Inside a sealed robot joint, a circuit board's power transistors give off up to 18 W. The only cool metal is the motor's end shield below, with a brake in between. This part brings the heat down.

Heights from the end shield, distances from the motor's axis:
- Two M4 threads in the end shield, 64.75 mm out and 22 mm apart. The shield ends at 75 mm.
- Brake and carrier: up to 56.5 mm out and 25 mm high; keep at least 4 mm above them.
- Board underside at 40 mm. The transistors lie over a strip 29 to 45 mm out and 40 mm wide. Elsewhere, pins stick out up to 3 mm below the board.
- A soft insulating pad, 1.5 mm thick when free, goes between part and board.

The air is still, so nothing is lost on the way. 360 a year.

The heat has to go round a corner: in from the transistors, out over the brake and down beside it. A solid angle bracket in 6061 does that without joints, each of which would cost some degrees.

It is 40 mm wide, like the transistor strip. The foot is 14.5 mm thick and stands 1 mm off the brake. The arm is 6.5 mm thick and passes 4.5 mm above the carrier. Over 28 mm of arm, 18 W costs 18 × 0.028/(167 × 0.00026) = 12 K, and the foot about 6 K more.

Under the transistors the top rises to 38.8 mm, which squeezes the pad from 1.5 to 1.2 mm. Everywhere else it stays 4 mm below the board, clear of the pins.

Two M4 × 35 screws sit in 9 mm deep counterbores, so their heads stay below the top face. The profile is milled from bar stock in two set-ups, from above and from below. Its two inside corners, under the arm and beside the raised strip, run out at both sides, so an upright end mill cuts them sharp, as drawn: its end leaves one face and its flank the other. The deeper one, under the arm, asks for 29.5 mm of reach, which a 12 mm cutter has. Milled from the side, the corner beside the strip would keep a radius, which would rise toward the pins.

CAD program (build123d, mm):

```python
"""Heat sink 115. Leads the transistors' heat, 18 W at the most, past the brake into the end shield and so to the casting."""

import math
from dataclasses import dataclass
from build123d import *

COAXIAL = 0.02
PITCH = {3: 0.5, 4: 0.7, 5: 0.8, 6: 1, 8: 1.25, 10: 1.5, 12: 1.75, 20: 2.5, 9.728: 0.907, 13.157: 1.337}
CLEAR = {3: 3.4, 4: 4.5, 5: 5.5, 6: 6.6, 8: 9, 10: 11, 12: 13.5}
COUNTERBORE = {3: 6.5, 4: 8, 5: 10, 6: 11, 10: 18}
DOWN = (0, 0, -1)


@dataclass(frozen=True, eq=False)
class Board:
    """A drive board, in the frame of its motor"""

    name: str
    radius: float
    ends: tuple
    sockets: dict  # (x, y) of the middle of their pins
    head: float  # angle of the encoder's read head under it
    phases: tuple  # angles at which the motor's leads come out
    brake_lead: float  # likewise


@dataclass(frozen=True)
class Motor:
    """A motor cartridge with its brake and encoders. z runs from the gear's top toward the cap"""

    name: str
    frame: str  # motors of one frame share bearings, end shield and encoders
    rating: str
    nose: float  # of the shaft, in the wave generator
    hub: tuple  # the housing's pilot, wide enough for the wave generator to come out with it, and its shoulder
    seat: float  # on the bulkhead
    foot: float  # of the barrel, above the heads of the gear's screws
    barrel: float
    stator: tuple  # outside, bore, stack, end turns
    bearing: tuple  # number, bore, outside, width
    spring: tuple  # behind the rear bearing: its strip's width and thickness, waves a turn, free height, N when fitted
    seal: tuple  # outside, width
    tube: tuple  # output tube: outside, bore
    tube_bearing: tuple  # number, bore, outside, width
    tube_seal: tuple  # outside, width
    shield: tuple  # outside, tie circle, tie screw, its length
    brake: tuple  # outside, height, bolt circle, screw, its length
    brake_name: str
    brake_torque: float
    brake_hub: float  # across its flats
    flat: float  # depth of the shaft's flats
    ring: tuple  # encoder rings: outside, and the motor ring's bore
    board: Board
    sink: tuple  # from and to along -x, of the heat sink's foot
    lead: float
    cord: float  # of the O-rings that shut the gear's grease in
    grams: tuple  # stator, magnets, brake
    coaxial: float = COAXIAL  # of the front bearing's seat to the pilot

    front_bearing = property(lambda m: m.seal[1] + 2.5)
    floor = property(lambda m: m.front_bearing + m.bearing[3])
    stack_foot = property(lambda m: m.floor + 1 + m.stator[3])
    rear_bearing = property(lambda m: m.stack_foot + m.stator[2] + m.stator[3] + 1)
    top = property(lambda m: m.rear_bearing + SHIELD_SPIGOT)
    shield_height = property(lambda m: m.bearing[3] + SPRING_ROOM + SHIELD_FLOOR)
    shield_top = property(lambda m: m.rear_bearing + m.shield_height)
    brake_top = property(lambda m: m.shield_top + m.brake[1])
    carrier_top = property(lambda m: m.brake_top + CARRIER_T)
    ring_z = property(lambda m: m.carrier_top + 1)
    board_z = property(lambda m: m.carrier_top + SPACER)
    plate_z = property(lambda m: m.board_z + BOARD_T + SPACER)
    shaft_end = property(lambda m: m.bearing[1] - 1)
    shaft_flat = property(lambda m: m.shaft_end / 2 - m.flat)
    magnet_seat = property(lambda m: m.bearing[1] + round((m.bearing[2] - m.bearing[1]) / 4))
    lead_z = property(lambda m: m.rear_bearing - m.lead / 2 - 1)


SPRING_ROOM = 2.5
SHIELD_FLOOR = 2
SHIELD_SPIGOT = 2
CARRIER_T = 3
SPACER = 15
BOARD_T = 1.6
SMALL_SOCKETS = {"bore signal": (-37, 33), "branch signal": (0, -38), "brake": (-43, -28)}
DRIVE_BOARD = Board("Drive board", 56, (-60, 40), SMALL_SOCKETS | {"bore": (-50, 22), "branch": (-50, -22), "motor": (-50, 0), "wrists": (-39.5, 24.5), "encoder": (0, -48)}, 270, (170, 180, 190), 230)
MOTOR_115 = Motor(name="115", frame="115", rating="1600 W, 5 N m", nose=17, hub=(103, 111), seat=9.5, foot=16, barrel=125, stator=(115, 74, 26, 7), bearing=(6908, 40, 62, 12), seal=(52, 7),
                  spring=(4.5, 0.6, 4, 4.9, 600), tube=(30, 27.8), tube_bearing=(6706, 30, 37, 4), tube_seal=(40, 4), shield=(150, 141, 5, 80), brake=(110, 22, 98, 4, 35), brake_name="115", brake_torque=6, brake_hub=46, flat=1.3,
                  ring=(54, 44), board=DRIVE_BOARD, sink=(57.5, 72), lead=4.4, cord=1.5, grams=(1150, 380, 1000))
SINK_W, SINK_LAND, SINK_GRIP, SINK_PITCH = 40, (-45, -29), 27, 22  # its land lies under the transistors
SINK_STEP = 4
PAD = 1.2


@dataclass(frozen=True)
class Drilling:
    """kind: drill, flat (flat-bottomed), ream, tap (blind), tap through or mark (a notch in an edge). Threads are drawn at the major diameter."""

    at: tuple
    along: tuple
    d: float
    depth: float
    kind: str = "drill"
    sink: float = 0

    core = property(lambda h: round(h.d - PITCH[h.d], 1) if "tap" in h.kind else h.d)
    drilled = property(lambda h: h.depth + (3 * PITCH[h.d] if h.kind == "tap" else 0))


def holes_at(points, z, along, d, depth, kind="drill", sink=0):
    return [Drilling((x, y, z), along, d, depth, kind, sink) for x, y in points]


def drill(holes):
    """Takes the holes out of the part that is being built."""
    for wide in (False, True):
        tools = []
        for h in holes:
            axis = Plane(h.at, z_dir=h.along)
            if wide:
                tools.append(Solid.make_cylinder(h.d / 2, h.depth, axis))
            elif h.kind == "tap":
                tools.append(Solid.make_cylinder(h.core / 2, h.drilled, axis))
            elif h.sink:
                tools.append(Solid.make_cone(h.sink / 2, h.d / 2, (h.sink - h.d) / 2, axis))
        if tools:
            add(tools, mode=Mode.SUBTRACT)


def outline(points, plane=Plane.XY):
    """A face through corners (u, v), or (u, v, radius)."""
    face = Face(Wire.make_polygon([p[:2] for p in points]))
    for u, v, radius in (p for p in points if len(p) == 3):
        face = face.fillet_2d(radius, [min(face.vertices(), key=lambda c: math.hypot(c.X - u, c.Y - v))])
    return plane.from_local_coords(face if face.normal_at().Z > 0 else -face)


def sink_screw_places(m):
    return [(-sum(m.sink) / 2, side * SINK_PITCH / 2) for side in (-1, 1)] if m.sink else []


def sink_levels(m):
    """Above the end shield: the underside of its arm, the arm's top, and the land."""
    board = m.board_z - m.shield_top
    return m.carrier_top - m.shield_top + 4.5, board - SINK_STEP, board - PAD


def sink_holes(m):
    top = sink_levels(m)[1]
    return holes_at(sink_screw_places(m), top, DOWN, CLEAR[4], top) + holes_at(sink_screw_places(m), top, DOWN, COUNTERBORE[4], top - SINK_GRIP, "flat")


m = MOTOR_115

(inner, outer), (under, top, land), (x0, x1) = m.sink, sink_levels(m), SINK_LAND
with BuildPart() as sink:
    extrude(outline([(-outer, 0), (-inner, 0), (-inner, under), (x1, under), (x1, land), (x0, land), (x0, top), (-outer, top)], Plane.XZ), SINK_W / 2, both=True)
    drill(sink_holes(m))

result = sink.part
```
